Two of these carry the current of a 2 kW air heater: one from the heating coil up to a thermal fuse, one from the fuse up to a terminal.

- Datum: height 0 where the coil's 0.8 mm wire tail starts to run up beside the lead; it ends at 12. It needs a lasting joint with the lead there.
- Fuse: wire ends of 1.5 mm at heights 60 and 110, joined by crimped butt splices, 15 mm long with a 1.5 mm bore.
- A ceramic block with a 1.8 mm hole lies from 148 to 162. The terminal stands on it, has a 1.5 mm bore, and takes the lead up to 169.
- 9.1 A at 220 V.
- The coil reaches 900 °C; the leads lie in the cool air that flows towards it.
- 600 a year.

Splices and terminal are made for 1.5 mm wire, so the lead is a straight wire of that diameter. The lower one runs from height 1 to 59 and the upper from 111 to 169. Both are 58 mm long, so one part serves twice. Each stops 1 mm short of the fuse's wire, inside the splice.

The material is nickel 201. The lower end is welded to a coil that glows at 900 °C, where copper would scale away. Nickel keeps a sound surface there and welds well to the resistance wire. It conducts less well than copper, but this hardly matters over 58 mm: about 3 milliohms, which at 9.1 A give a quarter of a watt.

The commoner grade, nickel 200, is wrong for the welded end. Above about 315 °C its carbon separates as graphite and makes the wire brittle, and the cool air doesn't surely keep the joint below that. Nickel 201 has at most 0.02% carbon, too little for this. The upper lead has no hot end, but is cut from the same wire, so that one part still serves twice.

The wire is straightened and cut to length, without bends, so it slides up through the ceramic block.

CAD program (build123d, mm):

```python
"""Live lead. z = 0 is its lower end: height 1 for the lower one, 111 for the upper."""

from build123d import *

X, Y, Z = Vector(1, 0, 0), Vector(0, 1, 0), Vector(0, 0, 1)


def facing(at, way, turn=0):
    """A place whose z points along way, turned about it."""
    way = Vector(way)
    across = Y if abs(way.X) > 0.9 else X
    return Location(Plane(at, x_dir=across - way * way.dot(across), z_dir=way)) * Rot(0, 0, turn)


HEATER_Z = (-150, 198)
COIL_END_Z = 36
LEAD_D = 1.5  # nickel 201 wire; grade 200 turns brittle at the hot weld
LEAD_Z = (COIL_END_Z + 1, HEATER_Z[1] + 7)
FUSE_L = 50
SHORT_LEAD_L = (LEAD_Z[1] - LEAD_Z[0] - FUSE_L) / 2 - 1


def rods(d, places, way, length, mode=Mode.ADD):
    with Locations(*(facing(at, way) for at in places)):
        Cylinder(d / 2, length, align=(Align.CENTER, Align.CENTER, Align.MIN), mode=mode)


with BuildPart() as piece:
    rods(LEAD_D, [(0, 0, 0)], Z, SHORT_LEAD_L)

result = piece.part
```
